- Housing that guides a spring-loaded brake shoe toward a turning drum. A hand knob sets the spring.
- Datum: x = 0 at the drum's surface on the shoe's axis, which is level and 17 mm above a steel plate.
- Along the axis: lining 27.7 across, its back at x = 12; spring 18 across, from 26.5 to 19 mm long; a 2 mm seat, 27.6 across; then the knob's M8 x 25 stud.
- Plate: two 5.5 mm holes at x = 24.5, 21 mm each side of the axis.
- Sheet cover: inner face at x = 52.5, fixed to this part by two M4 screws at the axis's height, 21 mm each side.
- Room above the plate: 36 mm as far as x = 41, under a cooling disc that turns with the drum; 47 mm beyond it.
- Load: spring 50 to 420 N; the drum drags the shoe sideways with up to 126 N.
- Warm, indoors; 200 a year.

Shoe, spring and knob lie on one line, so one stepped bore can hold them all. A 28 mm bore, 38 deep, guides lining and seat. The last 12 mm of the block carry the M8 thread. When the knob is backed off and the spring is at 26.5 mm, the seat just reaches the bore's end.

The block is 50 long, 60 wide and 34 high. It starts 2.5 mm from the drum, and its back meets the cover, which screws straight to it. The axis sits at mid-height, 17 mm above the plate. The block's top stays 2 mm below the turning disc.

The spring pushes the block off the drum: 420 N x 17 mm over 28 mm to its rear edge is 255 N, shared by two M5 screws from below. They pass the bore with 4.5 mm of wall.

Aluminium bar is quick to saw, drill and tap, and needs no coating indoors.

CAD program (CadQuery, mm):

```python
"""Brake block. Here x = 0 is its front face, 2.5 mm from the drum's surface; the shoe's axis is at y = z = 0."""

import cadquery as cq

SIDES = (-1, 1)  # left, right
PITCH = {3: 0.5, 4: 0.7, 5: 0.8, 6: 1, 8: 1.25, 10: 1.5, 12: 1.75, 16: 2}
SHOE_D = 28
BRAKE_BLOCK, BRAKE_BOLT_Y, BRAKE_BORE, COVER_THREAD, BLOCK_THREAD = (50, 60, 34), 21, 38, 11, 12
BOLT_X = 22


def tapped(d, depth):
    """A blind thread, and the tap drill's hole beyond it."""
    drill = round(d - PITCH[d], 1)
    drill_depth = depth + 3 * PITCH[d]
    return (
        cq.Workplane("XZ")
        .polyline([
            (0, 0),
            (d / 2, 0),
            (d / 2, depth),
            (drill / 2, depth),
            (drill / 2, drill_depth),
            (0, drill_depth + 0.3 * drill),
        ])
        .close()
        .revolve(360, (0, 0), (0, 1))
    )


length, wide, high = BRAKE_BLOCK
part = (
    cq.Workplane("XY")
    .box(length, wide, high)
    .translate((length / 2, 0, 0))
    .cut(cq.Workplane("YZ").circle(SHOE_D / 2).extrude(BRAKE_BORE))
    .cut(cq.Workplane("YZ").circle(8 / 2).extrude(length))
)

block_bolt = tapped(5, BLOCK_THREAD)
cover_screw = tapped(4, COVER_THREAD).rotate((0, 0, 0), (0, 1, 0), -90)
for side in SIDES:
    part = part.cut(block_bolt.translate((BOLT_X, side * BRAKE_BOLT_Y, -high / 2)))
    part = part.cut(cover_screw.translate((length, side * BRAKE_BOLT_Y, 0)))

result = part
```
